The cover closes the motor of a robot joint, holds the rotor's rear bearing, and carries the joint's brake solenoid and circuit board. The datum is the motor housing's end face, with heights away from the motor and angles from the brake.

- Housing: bore 68.04 mm, outside 77 mm, three M2.5 threads on radius 36.25 mm at 30, 150 and 270 degrees.
- Bearing 20 × 32 × 7 mm, from −0.5 to 6.5 mm; its outer ring is set under preload.
- An encoder ring 29 mm across turns with the shaft from 8 mm upward.
- Solenoid: body 11 mm across, M6 nose 4 mm long, on radius 26 mm at 0 degrees. The nose may not pass −1 mm. Catching the rotor loads its bolt with 0.8 N m.
- Board: underside at 13 mm, on three 10 mm spacers with M2.5 studs, on radius 22 mm at 60, 180 and 300 degrees.
- The motor's 3 mm lead, in a 6 mm sleeve, passes at 90 degrees on radius 36.25 mm and is laid in from the side.
- 400 a year.

Board height minus spacers leaves a plate 3 mm thick. A spigot 1 mm deep and 68 mm across centres it in the housing, and makes the plate 4 mm thick inside. That suits the solenoid: its 4 mm nose threads through and ends flush below.

The bolt's side load is 0.8 / 0.026 = 31 N, light work for an M6 thread in 6061-T6 aluminium. The part is turned, then drilled and slotted.

The bearing needs more depth than the plate has, so a hub 37 mm across rises 4.5 mm above it. The seat ends 0.2 mm beyond the bearing. The outer ring can thus be bonded where the preload puts it, not where a shoulder would. The hub stops at 7.5 mm, 0.5 mm short of the turning encoder ring, and leaves 2 mm to the solenoid's body.

For the lead, a 6 mm notch runs out to the rim, so the sleeve goes in sideways with the plug already on.

The model, in build123d:

```python
"""Motor cover large. The motor housing's end face lies at z = 56.5 (d.top), and the brake at 0 degrees on +x."""

import math
from types import SimpleNamespace
from build123d import *

CLEAR = {2: 2.4, 2.5: 2.9, 3: 3.4, 4: 4.5, 5: 5.5, 6: 6.6, 8: 9}
PILOT = 0.02                         # half of it is added to the bearing seat's radius
BRAKE_BODY = 17
BRAKE_KNOB = 22
MOTOR_FROM = 17.5
BOARD_THICK = 1.6
SPACER_R = 22
STAR_THICK = 2
WAVE_FITTED = 2.5
MOTOR_LEAD = 90
LEAD_NOTCH = 6


def drive_size(**sizes):
    """A drive's sizes (radii, unless named otherwise), with the levels that follow from them. Bolt circles are (radius, count, thread, length, first angle)."""
    d = SimpleNamespace(**sizes)
    d.floor = MOTOR_FROM + 1 + d.ball[2]
    d.stator_from = d.floor + 1.5
    d.stator_to = d.stator_from + d.stator_length
    d.collar_from = d.stator_to - 4
    d.star_from = d.stator_to + 1
    d.collar_to = d.star_from - WAVE_FITTED
    d.top = d.star_from + STAR_THICK + 2.5
    d.hub_to = d.top + d.ball[2] + 0.5
    d.board = d.hub_to + 5.5
    d.face = d.board + BOARD_THICK
    d.tube_to = d.board + 9
    d.unlock = d.top + 3 + (BRAKE_BODY + BRAKE_KNOB) / 2
    d.lead = (d.stator + d.rim) / 2
    d.cover_bolts = (d.lead, 3, 2.5, 8, 30)
    return d


LARGE = drive_size(name="large", gear=20, ratio=120, rated=87, peak=113, speed=150, tube=7.5, tube_wall=1, roller=(30, 38), spline=35, flex=25.4, boss=16,
                   waist=9.7, seal=21, far=20, end=-54,
                   stator=34, stator_length=24, rotor=16.5, housing=36.5, rim=38.5, flange=45.5, ball=(10, 16, 7), ball_name="6804", ball_ring=11.9, brake=26,
                   clamp=45, sunk=0, spring=(12.3, 15, 0.7), tube_seal=10.5,
                   flex_bolts=(12, 8, 4, 14, 0), far_bolts=(15.5, 8, 4, 10, 22.5), spline_bolts=(31, 12, 3, 12, 0), clamp_bolts=(42.2, 6, 3, 20, 0),
                   motor_bolts=(42, 4, 3, 8, 45))


def post(place, radius, start, end):
    """A cylinder along the z of a place."""
    return Plane(place).location * Pos(0, 0, min(start, end)) * Solid.make_cylinder(radius, abs(end - start)) if isinstance(place,
            Location) else post(place.location, radius, start, end)


def circle_of(bolts):
    radius, count, *_, first = bolts
    return [(radius * math.cos(a), radius * math.sin(a)) for a in (math.radians(first + 360 * k / count) for k in range(count))]


def lathe(points):
    """Revolves a (radius, z) outline in the part being built."""
    revolve(Face(Wire.make_polygon([(r, 0, z) for r, z in points])), Axis.Z)


def through(points, diameter, start, end):
    add([post(Pos(x, y), diameter / 2, start, end) for x, y in points], mode=Mode.SUBTRACT)


def motor_cover_outline(d):
    """The bearing's seat is 0.2 deeper than the bearing, whose outer ring is bonded under preload."""
    ball = d.ball[1] + PILOT / 2
    return [(ball + 0.3, d.top - 1), (d.stator - 0.3, d.top - 1), (d.stator, d.top - 0.7), (d.stator, d.top), (d.rim + 0.3, d.top), (d.rim + 0.3, d.top + 3),
            (ball + 2.5, d.top + 3), (ball + 2.5, d.hub_to - 0.5), (ball + 2, d.hub_to),
            (ball - 2, d.hub_to), (ball - 2, d.hub_to - 0.8), (ball, d.hub_to - 0.8), (ball, d.top - 0.7)]


SPACERS = (SPACER_R, 3, 2.5, 5, 60)


def lead_notch(radius, width):
    """A notch, open to the rim, that the motor's lead is laid into at that radius."""
    with BuildSketch(mode=Mode.PRIVATE) as notch:
        with PolarLocations(radius + 10, 1, MOTOR_LEAD):
            SlotCenterToCenter(20, width)
    return notch.sketch


d = LARGE

with BuildPart() as cover:
    lathe(motor_cover_outline(d))
    through(circle_of(d.cover_bolts), CLEAR[2.5], d.top, d.top + 3)
    through(circle_of(SPACERS), 2.5, d.top - 1, d.top + 3)
    through([(d.brake, 0)], 6, d.top - 1, d.top + 3)      # M6 for the brake
    extrude(Pos(0, 0, d.top - 1) * lead_notch(d.lead, LEAD_NOTCH), 4, mode=Mode.SUBTRACT)

result = cover.part
```
